- Needed: 6,000 a year, to close the encoder end of a 57 mm square motor against dust and knocks.
- Datum: front joint face, z = 0, rearward positive; y up from the shaft axis.
- Brake housing in front: bore 53 H7, 2.5 mm deep; 57 mm square, with its corners kept free for screwdrivers: they are cut back to 18.25 mm from the axis both ways, with a 4.5 mm root radius.
- Four M3 screws pass through into the motor at (25.2, 15.6) and at 90° steps from there. A 2 mm dowel sits at (12, -26).
- Inside: a 49 mm circuit board from z = 1.5, with parts to z = 7.4, and a turning shaft that ends at z = 13.
- Eight 0.8 mm leads leave upward at z = 5.2 from a plug 11.3 mm wide that reaches y = 24.4; its header is 13.3 mm wide and ends at y = 22.1. The leads are already plugged in when the cover goes on.
- On top, a 31 mm wide hood with a 1 mm gasket sits at y = 28.5, back to z = 19. Two M3 screws hold it at x = ±11.5, z = 10.6.
- No further back than z = 35. Dry air; frame up to about 90 °C.

This is a cup with screw pockets, a lead opening and a gasket seat. Die casting in A380 forms nearly all of it at once; the spigot, seat and holes are machined afterwards.

The room starts at 50.4 mm across, clears the board and narrows with draft. Its floor is at z = 17.2, which leaves 4.2 mm behind the shaft, and the wall there is 2 mm thick. A spigot of 52.96 mm, 2 mm long, centres the cover in the housing.

The leads are in place before the cover arrives, so a closed hole would be useless. A notch 12.5 mm wide at its inner end runs 8.5 mm in from the front edge and slides over them.

The top carries a pad, milled flat across the hood's width so that the gasket meets no draft. The screw heads sit in pockets 3.5 mm deep, 0.5 mm below the rear face. The pockets open along the die's pull, so they need no slides.

One pocket, at (-15.6, 25.2), bites into the gasket's pad. It takes 3.2 mm of the width and 2.5 mm of the length from under the hood's rear corner, so the gasket isn't squeezed there and alone would let dust creep in. A roof over the pocket wouldn't cast: the 5.5 mm screw head reaches y = 27.95, only 0.55 mm below the pad.

Silicone sealant therefore closes that corner. A 2 mm bead runs on the pad round the pocket's edge before the gasket is laid. Another runs on the gasket under the hood's rim, 2 mm past the pocket both ways, just before the hood is screwed down. The sealant is a neutral-cure grade, because the acid that the common kind gives off attacks the copper on the circuit board. Whoever takes the hood off has to clean the corner and seal it afresh.

The model, in FreeCAD:

```python
"""Rear cover."""

import math

import FreeCAD as App
import Part
from FreeCAD import Vector

FRAME = 57
RELIEF_AT, RELIEF_R, EDGE_R = 18.25, 4.5, 1.2  # corner reliefs: their walls from the axis, root radius, outer edges
FLANGE_T = 4.5
SHELL_L, REAR_CAP_L, HOUSING_L, COVER_L = 56, 12.5, 36.5, 20
SHELL_Z = FLANGE_T
REAR_CAP_Z = SHELL_Z + SHELL_L
HOUSING_Z = REAR_CAP_Z + REAR_CAP_L
COVER_Z = HOUSING_Z + HOUSING_L
MAIN_BORE = 53
SPIGOT_PLAY = 0.04
SHORT_SPIGOT_L = 2
LEAD_IN = 0.4
STOCK = 0.4
COVER_DRAFT, COVER_EDGE_R = 0.6, 0.6
PANEL_D, PANEL_FLOOR_D, PANEL_DEPTH = 48, 39, 0.8
COVER_ROOM_D, COVER_WALL = 50.4, 2
COVER_NOTCH_W, COVER_NOTCH_L = 12.5, 8.5  # way of the signal leads
POCKET_R, POCKET_DEPTH = 3.3, 3.5
M3_CLEAR = 3.2
COVER_SCREW_AT = (25.2, 15.6)
DOWEL_AT = (12, -26)
DOWEL_TIGHT = 1.98
DOWEL_DRILL_L = 5
HOOD_Z = 95
HOOD_L = 33.5
HOOD_W = 31
HOOD_SCREW_X = 11.5
HOOD_SCREW_ALONG = (8.6, 25.1)

UP = Vector(0, 0, 1)


def polar(r, angle):
    return r * math.cos(math.radians(angle)), r * math.sin(math.radians(angle))


def turned(x, y, angle):
    return polar(math.hypot(x, y), angle + math.degrees(math.atan2(y, x)))


def slope(angle):
    return math.tan(math.radians(angle))


COVER_SCREWS = [turned(*COVER_SCREW_AT, 90 * k) for k in range(4)]
HOOD_SCREWS = [(side * HOOD_SCREW_X, along) for along in HOOD_SCREW_ALONG for side in (-1, 1)]


def outline(points, z):
    """A polygon; a third number rounds that corner."""
    corners = [Vector(p[0], p[1], z) for p in points]
    starts, ends, arcs = [], [], []
    for i, point in enumerate(points):
        corner = corners[i]
        radius = point[2] if len(point) == 3 else 0
        if not radius:
            starts.append(corner)
            ends.append(corner)
            arcs.append(None)
            continue
        back = (corners[i - 1] - corner).normalize()
        ahead = (corners[(i + 1) % len(corners)] - corner).normalize()
        half = back.getAngle(ahead) / 2
        start = corner + back * (radius / math.tan(half))
        end = corner + ahead * (radius / math.tan(half))
        middle = corner + (back + ahead).normalize() * (radius / math.sin(half) - radius)
        starts.append(start)
        ends.append(end)
        arcs.append(Part.Arc(start, middle, end).toShape())
    edges = []
    for i, arc in enumerate(arcs):
        if arc:
            edges.append(arc)
        edges.append(Part.LineSegment(ends[i], starts[(i + 1) % len(starts)]).toShape())
    return Part.Wire(edges)


def rectangle(x1, y1, x2, y2, z, radius=0):
    return outline([(x1, y1, radius), (x2, y1, radius), (x2, y2, radius), (x1, y2, radius)], z)


def frame_outline(z, inset):
    """The square frame with its four corner reliefs."""
    side, wall = FRAME / 2 - inset, RELIEF_AT - inset
    points = []
    for k in range(4):
        for x, y, radius in ((side, wall, EDGE_R - inset), (wall, wall, RELIEF_R + inset), (wall, side, EDGE_R - inset)):
            points.append((*turned(x, y, 90 * k), radius))
    return outline(points, z)


def bore_tool(place, way, d, depth, sink=0, point=False):
    """What drills and taps take away from the mouth inward, with a countersink and a drill point."""
    mouth = place - way * 0.5
    tool = Part.makeCylinder(d / 2, depth + 0.5, mouth, way)
    if sink:
        tool = tool.fuse(Part.makeCone(sink / 2 + 0.5, d / 2, 0.5 + (sink - d) / 2, mouth, way))
    if point:
        tool = tool.fuse(Part.makeCone(d / 2, 0, d / 2 / slope(59), place + way * depth, way))
    return tool


HOOD_THREAD_L = 8  # through the top wall


def cover_notch():
    x, y, depth = COVER_NOTCH_W / 2, FRAME / 2, COVER_NOTCH_L + 5
    grow = depth * slope(3)
    return Part.makeLoft([
        rectangle(-x, y - 6, x, y + 6, COVER_NOTCH_L),
        rectangle(-x - grow, y - 6 - grow, x + grow, y + 6 + grow, COVER_NOTCH_L - depth),
    ], True, True)


def cover_body():
    # The draft starts at the raw face, STOCK below z = 0
    low, high = STOCK * slope(COVER_DRAFT), (COVER_L + STOCK) * slope(COVER_DRAFT)
    body = Part.makeLoft([frame_outline(0, low), frame_outline(COVER_L, high)], True, True)
    body = body.makeFillet(COVER_EDGE_R, [e for e in body.Edges if e.CenterOfMass.z > COVER_L - 0.01])

    spigot = Part.makeCylinder((MAIN_BORE - SPIGOT_PLAY) / 2, SHORT_SPIGOT_L, Vector(0, 0, -SHORT_SPIGOT_L))
    spigot = spigot.makeChamfer(LEAD_IN, [min(spigot.Edges, key=lambda e: e.CenterOfMass.z)])

    # Pad that is milled flat for the hood's gasket
    pad_l = HOOD_Z + HOOD_L - COVER_Z
    pad_low = HOOD_W / 2 - low
    pad_high = HOOD_W / 2 - (pad_l + STOCK) * slope(COVER_DRAFT)
    back = FRAME / 2 + STOCK - 1.5
    pad = Part.makeLoft([
        rectangle(-pad_low, back, pad_low, FRAME / 2, 0),
        rectangle(-pad_high, back, pad_high, FRAME / 2, pad_l),
    ], True, True)
    return body.fuse([spigot, pad]).removeSplitter()


def cover_room():
    nose, floor = -SHORT_SPIGOT_L, COVER_L - PANEL_DEPTH - COVER_WALL
    r = COVER_ROOM_D / 2
    room = Part.makeCone(r, r - (floor - nose) * slope(2.5), floor - nose, Vector(0, 0, nose))
    return room.makeFillet(1.5, [max(room.Edges, key=lambda e: e.CenterOfMass.z)])


def screw_pockets():
    x, y = COVER_SCREW_AT[0] - POCKET_R, COVER_SCREW_AT[1] - POCKET_R
    z, height = COVER_L - POCKET_DEPTH, POCKET_DEPTH + 1
    grow = height * slope(3)
    pocket = Part.makeLoft([
        rectangle(x, y, x + 12, y + 12, z, POCKET_R),
        rectangle(x - grow, y - grow, x + 12 + grow, y + 12 + grow, z + height, POCKET_R + grow),
    ], True, True)
    return [pocket.rotated(Vector(0, 0, 0), UP, 90 * k) for k in range(4)]


part = cover_body()
part = part.cut(cover_room())
# Round panel
part = part.cut(Part.makeCone(PANEL_FLOOR_D / 2, PANEL_D / 2, PANEL_DEPTH, Vector(0, 0, COVER_L - PANEL_DEPTH)))
# Open pockets for the screw heads; sealant closes the hood's corner where one bites into the pad
part = part.cut(screw_pockets())
part = part.cut(cover_notch())

holes = [bore_tool(Vector(x, y, 0), UP, M3_CLEAR, COVER_L - POCKET_DEPTH + 1) for x, y in COVER_SCREWS]
holes.append(bore_tool(Vector(*DOWEL_AT, 0), UP, DOWEL_TIGHT, DOWEL_DRILL_L, sink=DOWEL_TIGHT + 0.4, point=True))
for x, along in HOOD_SCREWS[2:]:
    holes.append(bore_tool(Vector(x, FRAME / 2, HOOD_Z + along - COVER_Z), Vector(0, -1, 0), 3, HOOD_THREAD_L, sink=3.4))
part = part.cut(holes)

result = part
Part.show(result)
```
